One nut holds the valve's pressure joint together and also forms the seat for the customer's panel. Measure from the top of the body's block.

The body's neck is 316 and has a 7/8-28 thread, full from 2.4 to 7.9 mm; the neck ends at 8.6 mm. The gasket lies between 8.2 and 8.96 mm. Above it are a ring and the bonnet's foot, both 21.1 mm across; the foot's upper face is at 12.96 mm. The bonnet goes on upward with a 19.05 mm thread. The panel, with a 19.6 mm hole, must rest at 15.8 mm.

Tightening to 30 N·m has to give 8 kN, again after service and after baking at 315 °C. A helium tester must be able to reach the gasket's outside. Stay within 32 mm overall. The nut touches no process gas. Plan for 3,000 a year.

Its preload must survive baking, so the nut is 316 like the neck. Bare 316 threads seize on each other, so it is silver-plated. Hexagon bar gives the spanner flats without milling; the rest is turned.

It measures 25.4 mm across flats and 28.2 mm over the trimmed corners. At 15.2 mm tall, it puts the panel at 15.8 mm and stays 0.6 mm off the block, so it can't bottom before the gasket is squeezed.

The thread is 7.4 mm long and ends in a 22.5 mm relief. Counting only the 25.4 mm circle inside the flats, the wall there carries 8,000/109 = 73 MPa. A 1.4 mm hole through one flat opens into the relief beside the gasket, for the helium test.

Above is a 21.3 mm bore for the foot, then a shoulder 2.84 mm thick with a 19.4 mm hole. It bears on 54 mm² of the foot, at 148 MPa. The lowest 2.6 mm is turned round.

CAD program (CadQuery, mm):

```python
"""Bonnet nut.

z = 0 is its lower end, 0.6 mm above the top of the body's block.
NECK_Z and PANEL_Z count from the block's underside, 21 mm below its top.
"""

import math

import cadquery as cq

NECK_THREAD = 22.23
NECK_Z = 29.6
RECESS = 0.4
GASKET_T = 0.8
CRUSH = 0.02  # each narrow land of the gasket yields so far under the nut's 8 kN
RING_T = 1.6
FOOT_T = 2.4
PANEL_Z, NUT_AF, NUT_CORNERS, NUT_H, NUT_COLLAR, NUT_BORE = 36.8, 25.4, 28.2, 15.2, 2.6, 19.4
LEAK_D = 1.4
LEAK_AT = 8.4
NUT_THREAD_L, NUT_RELIEF_D, NUT_RELIEF, NUT_CORE_D = 7.4, 22.5, 2, 21.3
HANDLE_D = 25.9
GASKET_Z = NECK_Z - RECESS  # the floor of its recess
RING_Z = GASKET_Z + GASKET_T - 2 * CRUSH
BONNET_Z = RING_Z + RING_T
NUT_Z = PANEL_Z - NUT_H
NUT_SHOULDER = BONNET_Z + FOOT_T - NUT_Z
NUT_BELOW = [(NUT_AF / 2 - 0.9, 0), (NUT_AF / 2 - 0.1, 0.8), (NUT_AF / 2 - 0.1, NUT_COLLAR), (NUT_CORNERS / 2, NUT_COLLAR + 0.9),
             (NUT_CORNERS / 2, NUT_H - 0.4)]
NUT_ABOVE = [(NUT_AF / 2 - 0.1, NUT_H)]


def turned(outline):
    """Revolves an outline, closed to the axis at both ends, about the upright axis."""
    ends = [(0, z) for r, z in (outline[-1], outline[0]) if r]
    return cq.Workplane("XZ").polyline(outline + ends).close().revolve(360, (0, 0, 0), (0, 1, 0))


def cross_hole(d, z):
    return cq.Workplane("XZ", origin=(0, 0, z)).circle(d / 2).extrude(HANDLE_D)


nut = (
    cq.Workplane("XY")
    .polygon(6, NUT_AF / math.cos(math.pi / 6))
    .extrude(NUT_H)
    .intersect(turned(NUT_BELOW + NUT_ABOVE))
)
nut = nut.cut(
    turned([(NECK_THREAD / 2, 0), (NECK_THREAD / 2, NUT_THREAD_L), (NUT_RELIEF_D / 2, NUT_THREAD_L),
            (NUT_RELIEF_D / 2, NUT_THREAD_L + NUT_RELIEF), (NUT_CORE_D / 2, NUT_THREAD_L + NUT_RELIEF),
            (NUT_CORE_D / 2, NUT_SHOULDER)])
)
nut = nut.faces(">Z").workplane(origin=(0, 0, 0)).hole(NUT_BORE)
nut = nut.cut(cross_hole(LEAK_D, LEAK_AT))  # helium test port

result = nut
```
